A pump's cartridge seal is fixed to the shaft last, once the shaft's height has been set. Design the collar that does this.

It goes round the seal's sleeve, which is 39 mm in diameter and has a 3.5 mm wall; inside that is the 32 mm shaft. Take the pump head's top as datum. At height 20 mm the shaft has three dimples, 120° apart, for the cone points of M6 × 12 set screws; the sleeve has holes in line with them. Midway between, three more holes in the sleeve take the 4 mm dogs of M6 × 10 set screws.

Two setting clips reach under the collar, with their upper faces at 14 mm. The coupling begins at 28 mm. Parked, the clips stay outside 39 mm radius.

Water pressure lifts the sleeve with 1.8 kN, and the collar turns at 2975 rpm. The place is dry, but a worn seal may drip chlorinated water on it. Yearly number: 1,500.

The sleeve's wall would give a screw only 3.5 mm of thread, so the collar supplies more metal. It is a plain ring turned from 316 hollow bar, which doesn't rust if the seal drips.

The ring is 56 mm outside and fits the sleeve with 0.04 mm radial clearance. Its wall of 8.5 mm gives the screws 6.5 to 7 mm of thread. Their outer ends stay 1.5 to 2 mm below the surface, so nothing sticks out at 2975 rpm.

Six M6 holes lie 60° apart at mid height. Three screws put their dogs into the sleeve and join the collar to the cartridge beforehand. The other three pass through the sleeve into the shaft's dimples. These take the 1.8 kN, 0.6 kN each, by their points and not by friction alone.

The height is 12 mm, from the clips' upper faces to 2 mm below the coupling. The ring's four edges are chamfered by 0.5 mm.

CAD program (CadQuery, mm):

```python
"""Seal collar. z = 0 is its lower face, 14 mm above the pump head's top."""

import cadquery as cq

SEAL_SLEEVE_R = 19.5
SEAL_COLLAR_Z = 14
SEAL_COLLAR_R = 28
SEAL_COLLAR_H = 12
SET_SCREW_Z = 20
SET_SCREWS = (90, 210, 330)
COLLAR_SCREWS = (30, 150, 270)


def bush(inner, outer, height, edge):
    """A ring with all four edges chamfered."""
    return (
        cq.Workplane("XY")
        .circle(outer)
        .circle(inner)
        .extrude(height)
        .edges("%CIRCLE")
        .chamfer(edge)
    )


collar = bush(SEAL_SLEEVE_R + 0.04, SEAL_COLLAR_R, SEAL_COLLAR_H, 0.5)

# Radial screw holes, from the bore out through the rim
drill = (
    cq.Workplane("YZ", origin=(0, 0, SET_SCREW_Z - SEAL_COLLAR_Z))
    .circle(6 / 2)
    .extrude(SEAL_COLLAR_R + 1)
)
for angle in (*SET_SCREWS, *COLLAR_SCREWS):
    collar = collar.cut(drill.rotate((0, 0, 0), (0, 0, 1), angle))

result = collar
```
